When another robot's weapon strikes this toy's chest, this piece must move back, close a switch and return. A hit anywhere on it must count.

Heights h are from the floor and depths d from the shoulder plane forward, in mm. The torso's window runs from h 77.5 to 105.6; its half width is 5.5 at the bottom, 10.8 at h 102 and 9.7 at the top. The wall round it ends inside at d 19, where it is 1.1 thick. A guide pin stands in the window at h 77.6; it tapers from 2.0 at the front to 1.7 at its inner end.

Behind lies a board with its face at d 13.5, 1.6 thick. It carries a plunger at h 88.4, tip at d 19.1, which closes after 0.3 and may travel 2. A 3 mm lamp at h 93.1 reaches d 29.7. At h 99.6 the board has a 3.5 hole, with a spring round it, 5 outside and 4.4 inside, 8.5 long as fitted.

Blows must not reach the switch's end. 100,000 a year.

The plunger may go in 2 mm, so I stop the plate at 1.5. Ribs behind both sides, 17.6 mm high, and one at the foot end 1.5 mm short of the board. They take the blow instead of the switch.

Two ears and a foot sit behind the window's wall and keep the plate in. Struck at its top, the plate rocks on its foot and still moves about 0.7 mm at the switch, twice what closes it.

A 3.1 mm post carries the spring and runs in the board's hole, and a notch in the lower tip runs on the guide pin, so the plate cannot turn. A second post meets the plunger.

The face is a hollow faceted cap with 1.3 mm walls. The lamp shines through a 3.6 mm hole and stays behind the face even with the plate pressed in, so a weapon does not land on it.

ABS, injection moulded; the gate sits on a hidden ear.

The part in build123d (millimetres):

```python
"""Chest plate. x runs across from the middle of the toy, y is the height h and z the depth d."""

import math
from functools import cache
from build123d import *

WALL = 1.5
DRAFT = 1  # steep faces of an armour block; here they lie outside the plate
RIB_DRAFT = 0.6  # the plate's sides, posts and ribs
RIB = 1.0
BOARD_T = 1.6
PLATE_OUTLINE = [(5.2, 77.8), (6, 81), (9.8, 83.6), (10.5, 102), (9.4, 105.3)]
PLATE_CROWN = [(5.7, 96.6, 31), (4.2, 77, 33.3), (10, 92.8, 28.6), (10.3, 106.2, 22), (12.5, 102, 22), (12.5, 77, 27.5)]
PLATE_NIB, NIB_D = (0, 77.6), 1.6  # guides the lower tip
PLATE_BACK, PLATE_EAR, PLATE_FOOT = 19, (9.4, 12.8, 85, 103), (-3.5, 3.5, 75.8, 78.8)  # two ears and a foot behind the window
LAMP_H = 93.1
LAMP_HOLE = 3.6
SPRING_H, SPRING_SEAT, HIT_H = 99.6, 22, 88.4
HIT_SWITCH, HIT_PLUNGER = (5, 3.6, 3.4), (1.4, 2.2)
CHEST_BOARD_DEPTH = 13.5
STROKE = 1.5


def both(points):
    """The corners and their mirror images across x = 0."""
    return [*points, *((-p[0], *p[1:]) for p in reversed(points) if p[0])]


def pair(shape):
    return [shape, shape.mirror(Plane.YZ)]


def oblong(x0, x1, y0, y1):
    return [(x0, y0), (x1, y0), (x1, y1), (x0, y1)]


def centred(size, at=(0, 0)):
    return oblong(at[0] - size[0] / 2, at[0] + size[0] / 2, at[1] - size[1] / 2, at[1] + size[1] / 2)


def grown(outline, by):
    """The outline with every side moved outward."""
    corners = [Vector(p) for p in outline]
    turn = math.copysign(1, sum(a.cross(b).Z for a, b in zip(corners, corners[1:] + corners[:1])))
    normals = [(b - a).normalized().cross(Vector(0, 0, turn)) for a, b in zip(corners, corners[1:] + corners[:1])]
    return [tuple(p + (m + n) * (by / (1 + m.dot(n))))[:2] for p, m, n in zip(corners, normals[-1:] + normals, normals)]


def prism(outline, root, tip, draft=RIB_DRAFT):
    """A drafted extrusion along z: the outline at the tip, wider at the root."""
    low = [(*p, root) for p in grown(outline, abs(tip - root) * math.tan(math.radians(draft)))]
    high = [(*p, tip) for p in outline]
    sides = [(low[k - 1], low[k], high[k], high[k - 1]) for k in range(len(low))]
    return Solid(Shell([Face(Wire.make_polygon(corners)) for corners in (low, high, *sides)]))


def turned(profile):
    """A solid of revolution about z from (radius, z) corners."""
    return Solid.revolve(Face(Wire.make_polygon([(r, 0, z) for r, z in profile])), 360, Axis.Z)


def post(at, d, root, tip, draft=RIB_DRAFT):
    """A drafted round post or bore along z: d at the tip, wider at the root."""
    wide = d / 2 + abs(tip - root) * math.tan(math.radians(draft))
    return turned([(0, root), (wide, root), (d / 2, tip), (0, tip)]).translate((*at[:2], 0))


def facets(corners, inset=0, top=None, rim=0):
    """An armour block: flat faces through the corners, carried down to the parting at z = rim with draft.
    inset moves every face inward, for the hollow, which is open at the parting; top cuts the block off flat."""
    way = math.copysign(1, sum(p[2] - rim for p in corners))
    pull, lean = Vector(0, 0, way), math.radians(DRAFT)
    with BuildPart() as hull:
        ConvexPolyhedron(sorted({*corners, *((x, y, rim) for x, y, _ in corners)}))
    cuts = [(Vector(0, 0, top), pull)] if top else []
    for face in sorted(hull.faces(), key=lambda f: -round(f.area, 3)):
        normal, point = face.normal_at(), Vector(max(face.vertices(), key=lambda v: v.Z * way))
        if abs(normal.Z) < 0.9 * math.sin(lean):
            normal = Vector(normal.X, normal.Y).normalized() * math.cos(lean) + pull * math.sin(lean)
        if normal.Z * way > 0 and all(normal.get_angle(other) > 3.5 for _, other in cuts):
            cuts.append((point, normal))
    block = prism(centred((400, 400)), rim - way * (inset > 0), rim + way * 100, 0)
    for point, normal in cuts:
        block = block.split(Plane(point - normal * inset, z_dir=normal), Keep.BOTTOM)
    return block.solid()


def plate_body(inset=0):
    return prism(grown(both(PLATE_OUTLINE), -inset), PLATE_BACK - WALL - (inset > 0), 40) & facets(both(PLATE_CROWN), inset)


@cache
def make_chest_plate():
    board, back = CHEST_BOARD_DEPTH, PLATE_BACK - WALL
    with BuildPart() as room:
        add(plate_body(1.3))
        add(post(PLATE_NIB, NIB_D + 3, 35, back - 1), mode=Mode.SUBTRACT)
        add([post((0, HIT_H), 2.6, 35, board + HIT_SWITCH[2] + HIT_PLUNGER[1]), post((0, SPRING_H), 3.2, 35, back - 2)], mode=Mode.SUBTRACT)
        add(prism(centred((7, RIB), (0, SPRING_H)), 35, SPRING_SEAT), mode=Mode.SUBTRACT)
    with BuildPart() as plate:
        add(plate_body())
        add([room.part, post(PLATE_NIB, NIB_D + 0.8, 35, back - 1)], mode=Mode.SUBTRACT)
        add(post((0, SPRING_H), 3.1, back + 1, board - BOARD_T - 0.5))  # carries the spring and runs in the board
        # struck at one end, the plate rocks on the other and still gives the switch 0.7; the ribs take the blow
        (_, x1, h0, h1), (*foot_x, foot_h, _) = PLATE_EAR, PLATE_FOOT
        ear, foot = (prism(oblong(*box), back, PLATE_BACK - 0.05, 0) for box in (PLATE_EAR, PLATE_FOOT))
        side_rib, foot_rib = (prism(oblong(*box), back + 0.5, board + STROKE) for box in ((x1 - 2.6, x1 - 1.2, h0 + 0.2, h1 - 0.2), (foot_x[0] + 0.2, foot_x[1] - 0.2, foot_h + 0.6, foot_h + 2)))
        add([*pair(ear), foot, *pair(side_rib), foot_rib])
        add(post((0, LAMP_H), LAMP_HOLE, 26, 36, 0), mode=Mode.SUBTRACT)
    return plate.part


result = make_chest_plate()
```
